One shaft carries the cutter, the bearings and the rotor of a router spindle. Distances run back from its nose end.

- Nose: ER20 seat to ISO 15488, nut M25 x 1.5 reaching back 14 mm; shanks up to 13 mm, entering up to 40 mm.
- The nut is tightened to 35 N m while an open spanner holds the shaft.
- Bearing locknut: M25 x 1.5, 12.5 mm long, from 31.8 to 44.3 mm.
- Front bearings with spacer: bore 25 mm, from 44.3 to 72.3 mm, fitted over the nose; abutment 30 mm.
- Rotor: bore 18 mm, from 97.3 to 187.3 mm, shrunk on from the rear; its end rings, at least 21.6 mm in bore, reach 12 mm further at each end and must clear the shaft.
- Rear bearing: bore 15 mm, from 227.3 to 236.3 mm, held by a left-hand M8 bolt.
- Loads: 200 N sideways, 150 N inward and 170 N outward at the nose; 320 N of preload pulling back at the rear bearing; 0.88 N m; 24,000 rpm.

The collet seat and journals must resist wear and run true, so the shaft is turned from 42CrMo4, hardened to 48 HRC and ground. Relief grooves at the bearing shoulders let the wheel run out.

The 8° seat narrows from 20 to 14 mm, and the 14 mm bore continues to 42 mm deep for a 13 mm shank. Between the two M25 threads lies a 23 mm neck with flats 21 mm across for the spanner. The neck is 10.5 mm long and the locknut 12.5 mm, so the nut touches both threads at once as it goes on. Both are therefore cut on one helix.

The side load gives 67 N at the rear bearing. At the front of the rotor seat, 134.5 mm away, the stress is 67 x 134.5 / 573 = 16 MPa. The rotor seat is 18.022 mm for the shrink fit.

CAD program (FreeCAD, mm):

```python
"""Shaft, about z, which points to the rear. z = 0 lies 53.3 mm behind the nose end."""

import FreeCAD as App
import Part
from FreeCAD import Vector
import math

EDGE, SEAM = 0.5, 0.3  # chamfers and small set-backs
ROTOR_FIT = 0.022
K5 = 0.005
FRONT_BEARING = (25, 47, 12, 6.4, 15)
REAR_BEARING = (15, 32, 9, 4.8, 12)  # 7002AC, preloaded against the front pair
FRONT_ID, _, FRONT_W = FRONT_BEARING[:3]
REAR_ID, _, REAR_W = REAR_BEARING[:3]
FRONT_AT, REAR_AT, SPACER_L = -9, 174, 4
SHOULDER_AT = FRONT_AT + 2 * FRONT_W + SPACER_L
INNER_ABUT = 30
ER_D = 20
ER_ANGLE = 8
ER_THREAD = 25
COLLET_GAUGE = 11.2
NUT_AT = -64.5
NOSE_AT = NUT_AT + COLLET_GAUGE
NECK_D, NECK_AT, FLATS_AF, FLATS_L = 23, -32, 21, 9.5
TOOL_ROOM_D, TOOL_ROOM_L = 14, 42
STEP_D, STEP_AT, ROTOR_BORE, TAIL_D = 21, 31, 18, 17.6
TAIL_AT = REAR_AT + REAR_W - EDGE
THREAD_RELIEF, WHEEL_RELIEF = 2.65, 1.3  # groove widths
BOLT_D = 8
BOLT_HOLE_L = 18
CENTRE_D = 9.5
LOCKNUT_AT = -21.5
FLATS_AT = (NECK_AT + LOCKNUT_AT) / 2
CORE_AT = 44
CORE_L = 90


def spread(length, angle):
    """How much a cone's diameter changes over a length."""
    return 2 * length * math.tan(math.radians(angle))


def plain(d, z0, z1, edge=0):
    """A cylinder's outline, chamfered at both ends; a negative edge suits a bore."""
    if not edge:
        return [(d, z0), (d, z1)]
    return [(d - 2 * edge, z0), (d, z0 + abs(edge)), (d, z1 - abs(edge)), (d - 2 * edge, z1)]


def half_section(outside, inside):
    points = [Vector(d / 2, 0, z) for d, z in outside + inside[::-1]]
    return Part.Face(Part.makePolygon(points + points[:1]))


def groove(d0, d1, z, width):
    """The ring between two diameters, to be cut from a piece."""
    base = Vector(0, 0, z)
    return Part.makeCylinder(d1 / 2, width, base).cut(Part.makeCylinder(d0 / 2, width, base))


JOURNAL_AT = FRONT_AT + SEAM
SHAFT_NOSE = plain(ER_THREAD, NOSE_AT, NECK_AT, 1) + plain(ER_THREAD, LOCKNUT_AT, JOURNAL_AT - THREAD_RELIEF, 1) + [(NECK_D, JOURNAL_AT)]  # one helix: the locknut bridges the neck as it goes on
SHAFT_JOURNAL = [(FRONT_ID - 0.5, JOURNAL_AT)] + plain(FRONT_ID + K5, JOURNAL_AT + 1, SHOULDER_AT)  # lead-in, k5 seat of the 7005C pair
SHAFT_MIDDLE = plain(INNER_ABUT, SHOULDER_AT, STEP_AT - 4) + plain(STEP_D, STEP_AT, CORE_AT)
SHAFT_ROTOR_SEAT = plain(ROTOR_BORE + ROTOR_FIT, CORE_AT, CORE_AT + CORE_L)
SHAFT_TAIL = plain(TAIL_D, CORE_AT + CORE_L + 1, REAR_AT)
SHAFT_REAR_JOURNAL = plain(REAR_ID + K5, REAR_AT, TAIL_AT - EDGE) + [(REAR_ID - 2 * EDGE, TAIL_AT)]  # k5 seat of the 7002AC
SHAFT_RELIEFS = [(FRONT_ID - 0.4, SHOULDER_AT - WHEEL_RELIEF), (REAR_ID - 0.4, REAR_AT)]
COLLET_SEAT = [(ER_D, NOSE_AT), (TOOL_ROOM_D, NOSE_AT + (ER_D - TOOL_ROOM_D) / spread(1, ER_ANGLE))]

outside = SHAFT_NOSE + SHAFT_JOURNAL + SHAFT_MIDDLE + SHAFT_ROTOR_SEAT + SHAFT_TAIL + SHAFT_REAR_JOURNAL
tool_room = [(TOOL_ROOM_D, NOSE_AT + TOOL_ROOM_L), (0, NOSE_AT + TOOL_ROOM_L + TOOL_ROOM_D / spread(1, 70))]
bolt_hole = [(0, TAIL_AT - BOLT_HOLE_L), (BOLT_D, TAIL_AT - BOLT_HOLE_L), (BOLT_D, TAIL_AT - (CENTRE_D - BOLT_D) / spread(1, 30)), (CENTRE_D, TAIL_AT)]

shaft = half_section(outside, COLLET_SEAT + tool_room + bolt_hole).revolve(Vector(0, 0, 0), Vector(0, 0, 1), 360)
for d, z in SHAFT_RELIEFS:
    shaft = shaft.cut(groove(d, INNER_ABUT, z, WHEEL_RELIEF))
flat = Part.makeBox(NECK_D, NECK_D, FLATS_L, Vector(FLATS_AF / 2, -NECK_D / 2, FLATS_AT - FLATS_L / 2))
for angle in (0, 180):
    shaft = shaft.cut(flat.rotated(Vector(0, 0, 0), Vector(0, 0, 1), angle))

result = shaft.removeSplitter()
Part.show(result)
```
